A home robot's 1.8 kg lithium battery, 119 × 99 mm, goes up into a pocket in the plastic floor and needs a removable cover that carries it. Measured from the pocket's centre, the opening is 120 × 100 mm, and the floor has bosses for 2.9 mm thread-forming screws at (±68, −38) and (±68, 20); wheel openings begin at x = ±82. The floor is 22 mm above the ground, the robot drops off 15 mm door sills (take 10 g), and cover and screw heads must pass over such a sill; 20,000 are needed a year.

At 10 g the pack pulls down with about 180 N, and there are only 7 mm between floor and sill for the cover and its screw heads. That rules out a ribbed plastic lid and suits flat steel, which also shields the cells from a sill's edge.

A plate 2 mm thick, taken as a beam 136 mm long between the screws, sees 180 × 136 / 8 = 3,060 N mm. Over 110 mm of width that is about 42 MPa. With heads 2.4 mm high it stands 4.4 mm below the floor, which leaves 2.6 mm over the sill.

The outline is 150 × 110 mm, so it overlaps the opening by 15 mm at the sides, where the screws are, and by 5 mm at front and rear. Corners have a radius of 8 mm. The four holes are 3.4 mm, for easy fitting. One stroke of a compound die blanks and pierces it from galvanised strip, and tumbling takes off the burr.

CAD program (build123d, mm):

```python
"""Battery lid. The steel bottom cover, which carries the pack"""

from build123d import *

POCKET = (120, 100)
POCKET_Y = 20
PLATE = 2
LID_SCREWS = [(68, -18), (-68, -18), (68, 40), (-68, 40)]


def shifted(spots, x=0, y=0):
    return [(u + x, v + y) for u, v in spots]


LID, LID_HOLE = (POCKET[0] + 30, POCKET[1] + 10, 8), 3.4

with BuildPart() as part:
    with BuildSketch():
        RectangleRounded(*LID)
        with Locations(*shifted(LID_SCREWS, 0, -POCKET_Y)):
            Circle(LID_HOLE / 2, mode=Mode.SUBTRACT)
    extrude(amount=PLATE)

result = part.part
```
